One half of the chassis inside a walking toy, split at y = 0 (waist axis at x = 0, x backward, floor at z = 0). Between the halves lie a 6 × 12 mm motor at z = 30, its front at x = 1.4; 10 mm gears on shafts at z = 24 and 30, up to x = 8.4; and a crank whose 7 mm journal leaves behind them. A 1.5 mm waist pin stands at x = 0, z = 14.5 to 20.5, through a yoke's eye 2 mm high. This half also takes one LR44 cell (11.6 × 5.4 mm, axis at x = -10.6, z = 19.5) with its contact, half an M2 nut at x = -3, z = 22.9, and half a switch 8.5 mm long at x = -19.9. Two sockets in the toy's shell, at x = -14.6 and -6.6, z = 19.6, open 7.4 mm out from the seam and hold the chassis. A 0.6 mm lead comes to the contact at y = 7.9, z = 25.55. Behind the chassis, a rocker with two springs sits on an axle at z = 30 that swings about the waist; its nose passes 10.35 mm from the waist axis, and only the chassis keeps it from sliding off forward.

The tail's fork needs a fixed 2 mm pin at x = 14.4, z = 33.2 upward, and pushes it with 0.4 N. The battery door can send 15 N up through the cell. 300,000 a year, assembled by hand.

All these parts must keep their places to each other, so one ABS moulding holds them. Everything opens toward the seam: the other half can lie flat while it is loaded, and this one closes it as a lid. The mould needs no slides.

- Shaft seats are half bores with 0.06 to 0.1 mm of play. The motor lies in a 6.02 mm cradle, and a slot round its terminal block stops it turning.
- Gears run in a chamber 5.3 mm in radius, about 0.3 mm clear of the teeth. A rib between the wheels carries the second shaft's front end.
- Walls are 1.05 mm; a 2.4 mm spine carries the waist pin above and below the yoke. Between the cell and the door's nut and screw only 0.4 to 0.5 mm is left at the seam, in lips about 1 mm deep that fill from the thicker plastic behind them.
- Two 1.5 mm clearance holes take 1.4 mm screws. Their heads sit 6 mm out from the seam.
- A peg, heat-staked, holds the cell contact. The model shows it staked; the mould makes it straight, 1.5 mm across and 1.66 mm long.

The tail's pin hangs from a finger 1 mm thick and 1.4 mm wide, 4.9 mm out from the wall: 0.4 × 4.9 = 2 N mm, or 6 MPa.

The model, in FreeCAD:

```python
"""Right case half."""

import FreeCAD as App
import Part
from FreeCAD import Vector
import math

WALL = 1.3
DRAFT = 1
FIT = 0.05  # each side of a bonded peg, tab or plug
PEG_D = 1.6
SMALL_PEG_D = 1.2
PEG_L = 2
CLEAR_D = 1.5
TAIL_PIN_X, TAIL_PIN_D, TAIL_PIN_Z, FINGER_W, FINGER_Z = 14.4, 2, 33.2, 1.4, (34.9, 35.9)
MODULE = 0.3
PINION_TEETH = 8
WHEEL_TEETH = 32
CENTRES = MODULE * (PINION_TEETH + WHEEL_TEETH) / 2
CRANK_Z = 24
MOTOR_Z = CRANK_Z + CENTRES
GEAR_PIN_D = 1
GEAR_PIN_X = 0.7
WAIST_PIN_D = 1.5
WAIST_PIN_L = 6
WAIST_PIN_Z = 14.5
RUN = 0.1
CLOSE_RUN = 0.06
TRUNNION_D, TRUNNION_L = 1.2, 0.9  # of the second gear
CRANK_JOURNAL_D = 7
MOTOR_D = 6
MOTOR_L = 12
MOTOR_X = 1.4
TERMINAL_W = 4.6
TERMINAL_H = 2.2
CASE_T, SPINE_T, CASE_FLOOR_Z = 1.05, 2.4, 16.2
CHAMBER_R, CHAMBER_X, RIB_X, CHAMBER_END_X, CASE_END_X = 5.3, 1.8, (3.6, 5.1), 8.4, 9.5
CASE_SCREWS, SCREW_SEAT_Y, SCREW_BOSS_D = ((-17.2, 25, 0), (5.1, 20.2, 4)), 6, 3.45
CASE_PEGS, CASE_STUDS = ((-14.3, 27.3), (-6.3, 25.5)), ((-14.6, 19.6), (-6.6, 19.6))
THRUST_R, THRUST_Z = 10.25, (28, 32.6)  # a pad, round about the waist, keeps rocker and springs on their axle
LEAD_D, LEAD_AT, LEAD_POST_D = 0.6, (-12.8, 7.9, 25.55), 1.1  # two posts grip each lead beside its contact
BAY_X = -10.6
BAY_Z = 19.5
BAY_D = 12
BAY_Y = 6.3
CASE_Y = BAY_Y + CASE_T
CONTACT_T = 0.12
CONTACT_TAG_W = 1.6
CONTACT_TOP = 5.7
CONTACT_PEG = 3.7
CONTACT_PEG_D, STAKE_D, STAKE_H = 1.5, 2.4, 0.6
DOOR_BOSS_Z = 14.4
DOOR_SEAT_T = 1.7
DOOR_SCREW_X = -3
DOOR_SCREW_L = 12
DOOR_HOLE_D = 2.2
NUT_Z, NUT_AF, NUT_T, NUT_BOSS_Y = 22.9, 4, 1.6, 3.5
SWITCH_X = -19.9
SWITCH_Z = 16.8
SWITCH_L = 8.5
SWITCH_W = 3.6
SWITCH_PITCH = 2.5
KNOB_W = 1.5
EYE_D = 3.4
YOKE_Z = (15.5, 17.5)


def tan(a):
    return math.tan(math.radians(a))


def post(x, z, d, y0, y1, draft=DRAFT):
    """A round boss, peg or hole along y: d across at y0, and drafted thinner toward y1 (thicker, if draft is negative)."""
    length, foot, way = abs(y1 - y0), Vector(x, y0, z), Vector(0, y1 - y0, 0)
    if draft:
        return Part.makeCone(d / 2, d / 2 - length * tan(draft), length, foot, way)
    return Part.makeCylinder(d / 2, length, foot, way)


def block(xs, zs, y0, y1, draft=DRAFT):
    """A rib or pocket along y, drafted in the same way."""
    less = abs(y1 - y0) * tan(draft)
    ends = sorted([(y0, xs, zs), (y1, grown(xs, -less), grown(zs, -less))])
    (ya, xa, za), (yb, xb, zb) = ends
    return Part.makeWedge(xa[0], ya, za[0], zb[0], xb[0], xa[1], yb, za[1], zb[1], xb[1])


def grown(span, by):
    return span[0] - by, span[1] + by


def drum(z, d, x0, x1):
    """A cylinder along x."""
    cylinder = Part.makeCylinder(d / 2, x1 - x0, Vector(x0, 0, z), Vector(1, 0, 0))
    cylinder.rotate(Vector(0, 0, z), Vector(1, 0, 0), 90)  # the seam lies at -y, clear of the case
    return cylinder


def outline(*points):
    """A face in the XZ plane."""
    corners = [Vector(x, 0, z) for x, z in points]
    return Part.Face(Part.makePolygon(corners + corners[:1]))


def turned(*points):
    """The outline (r, z) turned about z."""
    return outline(*points).revolve(Vector(0, 0, 0), Vector(0, 0, 1), 360)


def chamber(z, r, x0, x1):
    """Half a drum along x whose ends have draft."""
    return drum(z, 2 * r, x0 - 1, x1 + 1).common(block((x0, x1), (z - 2 * r, z + 2 * r), 0, r + 1))


def bay(d, depth, floor):
    """A pocket or its shell along y, with a round top and a flat floor, all drafted."""
    wires = []
    for y in (0, depth):
        r, bottom = d / 2 - y * tan(DRAFT), floor + y * tan(DRAFT)
        left, right = Vector(BAY_X - r, y, BAY_Z), Vector(BAY_X + r, y, BAY_Z)
        top = Part.Arc(left, Vector(BAY_X, y, BAY_Z + r), right).toShape()
        rest = Part.makePolygon([right, Vector(BAY_X + r, y, bottom), Vector(BAY_X - r, y, bottom), left])
        wires.append(Part.Wire([top] + rest.Edges))
    return Part.makeLoft(wires, True, True)


def fused(shape, pieces):
    for piece in pieces:
        shape = shape.fuse(piece).removeSplitter()
    return shape


def without(shape, pieces):
    for piece in pieces:
        shape = shape.cut(piece)
    return shape.removeSplitter()


(low, high), clear, motor_end = YOKE_Z, EYE_D / 2 + 0.4, MOTOR_X - MOTOR_L
outer_r, switch_x, switch_z = CHAMBER_R + CASE_T, (SWITCH_X - SWITCH_W / 2, SWITCH_X + SWITCH_W / 2), (SWITCH_Z, SWITCH_Z + SWITCH_W)
bay_end, (lead_x, lead_y, lead_z) = BAY_X + BAY_D / 2, LEAD_AT

# the yoke slides in from behind, between the two waist bearings
case = outline((bay_end + 0.1, DOOR_BOSS_Z), (CHAMBER_X, DOOR_BOSS_Z), (CHAMBER_X, low - 0.3), (CHAMBER_X - 0.3, low - FIT), (-clear, low - FIT), (-clear, high + FIT), (CHAMBER_X, high + FIT),
               (CHAMBER_X, MOTOR_Z - 1.3), (BAY_X - 5, MOTOR_Z - 1.3), (BAY_X - 7.5, 24), (BAY_X - 7.5, BAY_Z), (bay_end + 0.1, BAY_Z)).extrude(Vector(0, SPINE_T, 0))
case = fused(case, [
    bay(BAY_D + 2 * CASE_T, CASE_Y, CASE_FLOOR_Z),
    chamber(MOTOR_Z, MOTOR_D / 2 + CASE_T, motor_end - WALL, RIB_X[1]),
    chamber(CRANK_Z, outer_r, CHAMBER_X - CASE_T, CASE_END_X),
    chamber(MOTOR_Z, outer_r, RIB_X[1] - CASE_T, CASE_END_X),
    block((CHAMBER_END_X, THRUST_R + 1), THRUST_Z, 0, outer_r - 2).common(Part.makeCylinder(THRUST_R, 2 * MOTOR_Z)),
    block((switch_x[0] - 1.2, BAY_X), grown(switch_z, 1.2), 0, SWITCH_L / 2 + 1.1),
    block((bay_end + 0.1, -clear), (DOOR_BOSS_Z, NUT_Z), SPINE_T, NUT_BOSS_Y),
    block(grown((DOOR_SCREW_X, DOOR_SCREW_X), NUT_AF / 2 + CASE_T), grown((NUT_Z, NUT_Z + NUT_T), CASE_T), SPINE_T, NUT_BOSS_Y - RUN),
])
case = fused(case, [post(x, z, PEG_D, CASE_Y, CASE_Y + PEG_L) for x, z in CASE_STUDS])
case = fused(case, [post(lead_x, lead_z + way * (LEAD_D + LEAD_POST_D) / 2, LEAD_POST_D, lead_y + LEAD_D, SPINE_T / 2, -DRAFT / 2) for way in (1, -1)])
case = fused(case, [
    block((CHAMBER_END_X + 0.2, TAIL_PIN_X + TAIL_PIN_D / 2 + 0.2), FINGER_Z, 0, FINGER_W),
    Part.makeCylinder(TAIL_PIN_D / 2, FINGER_Z[1] - 0.2 - TAIL_PIN_Z, Vector(TAIL_PIN_X, 0, TAIL_PIN_Z)),
])
case = without(case, [
    bay(BAY_D, BAY_Y, 10),
    drum(MOTOR_Z, MOTOR_D + 0.02, motor_end - FIT, MOTOR_X),
    drum(MOTOR_Z, MOTOR_D + 0.02, 0, RIB_X[0] - 1).common(drum(CRANK_Z, 2 * CHAMBER_R, 0, RIB_X[1])),
    drum(MOTOR_Z, 4.4, 0, RIB_X[0]),
    block((motor_end - 2, 0), grown((MOTOR_Z, MOTOR_Z), TERMINAL_H / 2 + FIT), 0, TERMINAL_W / 2 + RUN, 0),  # keys the motor
    chamber(CRANK_Z, CHAMBER_R, CHAMBER_X, CHAMBER_END_X).cut(block(RIB_X, (CRANK_Z + 2.2, 40), 0, 8, -DRAFT)),
    chamber(MOTOR_Z, CHAMBER_R, RIB_X[1], CHAMBER_END_X),
])
case = fused(case, [post(x, z, SCREW_BOSS_D, y, end, 0.6 * DRAFT) for x, z, y in CASE_SCREWS for end in (0, SCREW_SEAT_Y) if end != y])
case = without(case, [
    drum(CRANK_Z, CRANK_JOURNAL_D + RUN, CHAMBER_END_X - 1, CASE_END_X + 1),
    drum(CRANK_Z, GEAR_PIN_D + CLOSE_RUN, GEAR_PIN_X - 0.4, CHAMBER_X + 1),  # blind, so that the pin is trapped
    drum(MOTOR_Z, TRUNNION_D + CLOSE_RUN, RIB_X[1] - TRUNNION_L - RUN, CHAMBER_END_X + TRUNNION_L + 3 * RUN),
])
r = (WAIST_PIN_D + CLOSE_RUN) / 2
waist_hole = turned((0, DOOR_BOSS_Z), (r + 0.2, DOOR_BOSS_Z), (r, DOOR_BOSS_Z + 0.2), (r, WAIST_PIN_Z + WAIST_PIN_L + 0.4), (0, WAIST_PIN_Z + WAIST_PIN_L + 0.4))
r, depth = DOOR_HOLE_D / 2, DOOR_SCREW_L - DOOR_SEAT_T + 0.7
door_hole = turned((0, 0), (r + 0.2, 0), (r, 0.4), (r, depth), (0, depth))
door_hole.translate(Vector(DOOR_SCREW_X, 0, DOOR_BOSS_Z))
nut_r = (NUT_AF / 2 + FIT) / math.cos(math.radians(30))
corners = [Vector(DOOR_SCREW_X + nut_r * math.cos(math.radians(a)), nut_r * math.sin(math.radians(a)), NUT_Z) for a in range(30, 390, 60)]
nut = Part.Face(Part.makePolygon(corners + corners[:1])).extrude(Vector(0, 0, NUT_T + RUN))
case = without(case, [
    waist_hole,
    door_hole,
    block((DOOR_SCREW_X, 0), grown(YOKE_Z, FIT), 0, r, 0),
    nut,
    block(grown(switch_x, 0.1), grown(switch_z, 0.1), 0, SWITCH_L / 2 + FIT, DRAFT / 2),
    block(grown((SWITCH_X, SWITCH_X), KNOB_W / 2 + 0.2), grown(switch_z, 2), 0, SWITCH_PITCH + 0.5),
    block(grown((BAY_X, BAY_X), CONTACT_TAG_W / 2 + 0.2), (BAY_Z + CONTACT_TOP - 0.8, BAY_Z + CONTACT_TOP + 0.3), CASE_Y + 0.1, BAY_Y - 0.1),
])
foot_y = BAY_Y - CONTACT_T
case = fused(case, [
    post(BAY_X, BAY_Z + CONTACT_PEG, CONTACT_PEG_D, BAY_Y, foot_y, 0),
    post(BAY_X, BAY_Z + CONTACT_PEG, STAKE_D, foot_y, foot_y - STAKE_H, 0),
])
case = without(case, [post(x, z, CLEAR_D, 0, SCREW_SEAT_Y, 0) for x, z, _ in CASE_SCREWS])

# The left half gets pegs, and the right one their holes.
result = without(case, [post(x, z, SMALL_PEG_D + 2 * FIT, 0, PEG_L + 1.5, 0) for x, z in CASE_PEGS])
Part.show(result)
```
